A chain drive in a walking sculpture has a fixed idler that takes up slack. The arm carries the idler's roller.

Datum: the clamp bolt's axis and the arm's back face.
- An M8 bolt clamps the arm at the datum against a post of 22 mm diameter, with about 14 kN. Friction alone stops it turning.
- The roller's axis is 73 mm from the datum. A 10 mm pin stands on the arm's front face there, held by an M5 screw with its nut behind.
- The chain runs 20 mm in front of the back face and presses on the roller with up to 180 N, square to the arm. The load comes and goes several times a turn, always from the same side.
- The arm lies behind the chain, in full view. The chain crosses straight in front of the bolt, 11 mm from the arm's front face.
- An M4 x 6 button-head screw sits on the front face, 54 mm from the datum toward the roller. It holds no other part.
- One is needed.

Since the load comes and goes and the arm must not give, I make it a rigid flat plate. C45 steel, 4.76 mm thick, is laser-cut with its plain holes. Only the M4 hole is drilled, because the laser would harden the edge that the tap must cut. A single arm needs no jig.

The outline follows the bending moment. The head is 22 mm across, the same as the post, so the whole clamped ring grips. The tip is 14 mm, enough round the 10 mm pin. The clamped faces are masked when the arm is painted, because paint would creep and loosen the bolt.

Three lightening holes of 10, 7 and 5 mm shrink with the taper. The largest leaves the weakest section between the ends: 180 N x 52 mm / 268 mm³ = 35 MPa. The chain runs in front of the arm, so it also twists it, with 180 N x 17.7 mm = 3.2 N m. That is a reason not to go to thinner sheet.

The bolt hole is 8.2 mm and the roller's 5.2 mm. A tapped M4 hole near the tip takes a small screw.

The part in CadQuery (millimetres):

```python
"""Tensioner arm."""

from math import acos, cos, degrees, radians, sin
import cadquery as cq

BOLT_HOLE = 8.2
ARM_L, ARM_HEAD, ARM_TIP, ARM_HOLES = 73, 22, 14, ((21, 10), (33, 7), (42.5, 5))  # lightening holes: along, across
ARM_SCREW_AT, ARM_SCREW_D = 54, 4
ARM_T = 4.76
ROLLER_SCREW_HOLE = 5.2


def polar(start, length, angle):
    return (start[0] + length * cos(radians(angle)), start[1] + length * sin(radians(angle)))


def tapered(length, head, tip):
    """The outline of an arm along x, round at both ends."""
    lean = degrees(acos((head - tip) / 2 / length))
    a, b = polar((0, 0), head / 2, lean), polar((length, 0), tip / 2, lean)
    return (
        cq.Workplane("XY")
        .moveTo(*a)
        .threePointArc((-head / 2, 0), (a[0], -a[1]))
        .lineTo(b[0], -b[1])
        .threePointArc((length + tip / 2, 0), b)
        .close()
    )


arm = tapered(ARM_L, ARM_HEAD, ARM_TIP).extrude(ARM_T)
for x, d in ((0, BOLT_HOLE), *ARM_HOLES, (ARM_SCREW_AT, ARM_SCREW_D), (ARM_L, ROLLER_SCREW_HOLE)):
    arm = arm.cut(cq.Workplane("XY").center(x, 0).circle(d / 2).extrude(ARM_T))

result = arm
```
